Opposite its drive, the upper arm of a hanging robot turns on a bearing, and this part carries that bearing from the fixed cheek. Datum is the cheek's outer face. The cheek has a bore of Ø166, 18.5 deep, and eight M4 tapped holes on Ø175, the first at 22.5°. The bearing, 160 × 186 × 13, is pressed into the arm's drum and lies from 20.5 to 33.5 behind the datum; the drive locates the arm sideways, so the bearing must be free to float. A cable bundle 25 across, centred 60 from the axis, passes through and turns with the arm. Expect 2.5 kN of radial load when the swivel axis accelerates at full torque, and up to 70 °C. Annual quantity: 400.

The bundle's outer edge runs at radius 72.5 and the bearing's bore is at 80. A hole of Ø150 clears the cables by 2.5 and leaves a wall of 5 under the bearing. Over the full width the load presses with only 2,500 / (160 × 13) = 1.2 MPa.

C45 steel expands like the bearing's inner ring, so the fit is the same cold and warm. An aluminium journal would grow into the ring. The piece is turned and blackened.

The journal is 159.97, a sliding fit, and the shoulder before it stops 0.4 short of the bearing, so the ring can float. A pilot of Ø165.9 centres the stub in the cheek, with 0.1 of play for a bore too wide for a boring head. The flange, Ø184 and 6 thick, takes eight M4 screws from outside, so the stub goes in after the arm is in place.

The part in OpenSCAD (millimetres):

```openscad
// J2 stub.

$fn = 360;

CLEARANCE = 4.5;  // M4
LEAD_IN = 0.5;  // chamfer at each seat
PLAY = 0.03;  // off the shaft in a pilot
WIDE_PLAY = 0.1;  // and in one that is too wide for a boring head
FLOAT = 0.4;  // a support bearing floats on its journal, since the reducer locates the axis

J2_BEARING = [160, 186, 13];
SHOULDER_SEAM = -111;
J2_STUB_PILOT = 166;
STUB_FLANGE_T = 6;
J2_STUB_SCREWS = 8;
SCREW_CIRCLE = 175;
DRUM_HALF = 90.5;

eps = 0.01;

// Evenly spaced places on a bolt circle.
module bolt_circle(diameter, count, start = 0) {
    for (k = [0 : count - 1])
        rotate([0, 0, start + 360 * k / count])
            translate([diameter / 2, 0, 0])
                children();
}

// Of a hollow stub: its flange stands on Z = 0, and its pilot and journal follow below.
module stub_section(journal, width, pilot, length, flange, hole) {
    end = -length - width;
    c = LEAD_IN;
    polygon([
        [hole / 2 + c, end],
        [hole / 2, end + c],
        [hole / 2, STUB_FLANGE_T - c],
        [hole / 2 + c, STUB_FLANGE_T],
        [flange / 2 - c, STUB_FLANGE_T],
        [flange / 2, STUB_FLANGE_T - c],
        [flange / 2, 0],
        [pilot / 2, 0],
        [pilot / 2, -length + c],
        [pilot / 2 - c, -length],
        [journal / 2, -length],
        [journal / 2, end + c],
        [journal / 2 - c, end]
    ]);
}

difference() {
    rotate_extrude()
        stub_section(
            journal = J2_BEARING[0] - PLAY,
            width = J2_BEARING[2] + FLOAT,
            pilot = J2_STUB_PILOT - WIDE_PLAY,
            length = -SHOULDER_SEAM - DRUM_HALF - FLOAT,
            flange = 184,
            hole = 150
        );

    bolt_circle(SCREW_CIRCLE, J2_STUB_SCREWS, 22.5)
        translate([0, 0, -eps])
            cylinder(d = CLEARANCE, h = STUB_FLANGE_T + 2 * eps, $fn = 96);
}
```
